- Fixed pivot from which one leg of a walking carrier hangs. It must come off with the leg for service, and return to the same place.
- Datum: the hip axis. The underside of a 12 mm aluminium plate lies 11 mm above it, and carries this part.
- A 6.49 mm steel pin passes through. Its shoulder and a sleeve clamp this part's eye with 8 kN, on 35 mm² at the sleeve's end.
- The leg's two cheeks straddle the eye, from 11.5 to 17 mm to each side of the middle plane. They have a 9.5 mm radius about the axis and swing 53 degrees below it.
- A frame rail stands 28 mm from the middle plane.
- Load: 900 N upward, and up to 115 N m tilting the leg sideways.
- Dusty, dry. 480 a year.

Screws have to stand wide apart to resist the tilt, yet the leg's cheeks fill the space beside the eye. Seen from above, the hanger is therefore an H: a 22 mm web carries the eye, and a 10 mm bar crosses each end, 38 mm long. The 28 mm between the bars lets the cheeks swing.

Each bar has two M4 threads, 26 mm apart, and one 4 mm dowel. The dowels bring the leg back to the same place. If the hanger tilts about the bars' edge, the far pair of screws works on a 32 mm lever: 115/0.032/2 = 1.8 kN each. The 900 N presses the hanger against the plate and relieves them.

The sleeve presses on the eye with 8,000/35 = 229 MPa. The tilt adds to this at one edge: the cheeks' middles are 28.5 mm apart, so one bears up to 115/0.0285 + 900/2 = 4,500 N, 3.25 mm outside the eye's face. On the sleeve's end, a ring of 9.6 by 6.9 mm with a section modulus of 64 mm³, that is 4,500 x 3.25/64 = 229 MPa more. About 460 MPa in all asks for 7075-T6, which yields at about 500; 6061-T6 yields at 276. The piece is milled, the eye reamed to 6.5 mm, and 6 mm fillets lead from the eye into the bars.

CAD program (FreeCAD, mm):

```python
"""Hip hanger. The hip axis is z, through the origin, and y points up. HIP and CASE_Z are measured from the leg's crankshaft, 58 mm below the hip axis."""

import math

import FreeCAD as App
import Part
from FreeCAD import Vector

BOTH = (1, -1)
HIP = (62, 58)
HANGER_WEB = 22
EYE_R = 8.5
PIN_HOLE = 6.5
EYE_LEAD_IN = 0.2
HANGER_L, HANGER_W, HANGER_BAR, HANGER_H, HANGER_R = 48, 38, 10, 10, 6  # an H: the web carries the eye, each bar two screws and a dowel
HANGER_SCREW, HANGER_DOWEL_DEPTH = ((HANGER_L - HANGER_BAR) / 2, 13), 6.5
CASE_Z = 69
DOWEL_D = 4
HANGER_TAPS = [(d * HANGER_SCREW[0], s * HANGER_SCREW[1]) for d in BOTH for s in BOTH]
HANGER_PEGS = [(d * HANGER_SCREW[0], 0) for d in BOTH]


def eye_bore(thickness):
    """A pin's reamed hole, with a lead-in at each end."""
    r, face = PIN_HOLE / 2, thickness / 2
    bore = Part.makeCylinder(r, thickness - 2 * EYE_LEAD_IN, Vector(0, 0, EYE_LEAD_IN - face))
    lead_ins = [Part.makeCone(r, r + EYE_LEAD_IN, EYE_LEAD_IN, Vector(0, 0, d * (face - EYE_LEAD_IN)), Vector(0, 0, d)) for d in BOTH]
    return bore.multiFuse(lead_ins).removeSplitter()


top = CASE_Z - HIP[1]
bottom = top - HANGER_H
z0 = -HANGER_W / 2

# the fillets between the eye and the underside touch both
fillet_y = bottom - HANGER_R
fillet_x = math.sqrt((EYE_R + HANGER_R) ** 2 - fillet_y ** 2)
eye_x, eye_y = [c * EYE_R / (EYE_R + HANGER_R) for c in (fillet_x, fillet_y)]
angle = (math.pi / 2 + math.atan2(-fillet_y, -fillet_x)) / 2
mid_x, mid_y = fillet_x + HANGER_R * math.cos(angle), fillet_y + HANGER_R * math.sin(angle)

bar = Part.makePolygon([
    Vector(fillet_x, bottom, z0),
    Vector(HANGER_L / 2, bottom, z0),
    Vector(HANGER_L / 2, top, z0),
    Vector(-HANGER_L / 2, top, z0),
    Vector(-HANGER_L / 2, bottom, z0),
    Vector(-fillet_x, bottom, z0),
])
arcs = [
    Part.Arc(Vector(-fillet_x, bottom, z0), Vector(-mid_x, mid_y, z0), Vector(-eye_x, eye_y, z0)),
    Part.Arc(Vector(-eye_x, eye_y, z0), Vector(0, -EYE_R, z0), Vector(eye_x, eye_y, z0)),
    Part.Arc(Vector(eye_x, eye_y, z0), Vector(mid_x, mid_y, z0), Vector(fillet_x, bottom, z0)),
]
profile = Part.Face(Part.Wire(bar.Edges + [arc.toShape() for arc in arcs]))
part = profile.extrude(Vector(0, 0, HANGER_W))

for z in (HANGER_WEB, -HANGER_WEB):  # room for the thigh's cheeks
    room = Part.makeBox(HANGER_L - 2 * HANGER_BAR, HANGER_L, HANGER_WEB,
                        Vector(HANGER_BAR - HANGER_L / 2, -HANGER_L / 2, z - HANGER_WEB / 2))
    part = part.cut(room)
part = part.cut(eye_bore(HANGER_WEB))
for holes, d, depth in ((HANGER_TAPS, 4, HANGER_H), (HANGER_PEGS, DOWEL_D, HANGER_DOWEL_DEPTH)):
    for x, z in holes:
        part = part.cut(Part.makeCylinder(d / 2, depth, Vector(x, top, z), Vector(0, -1, 0)))

result = part
Part.show(result)
```
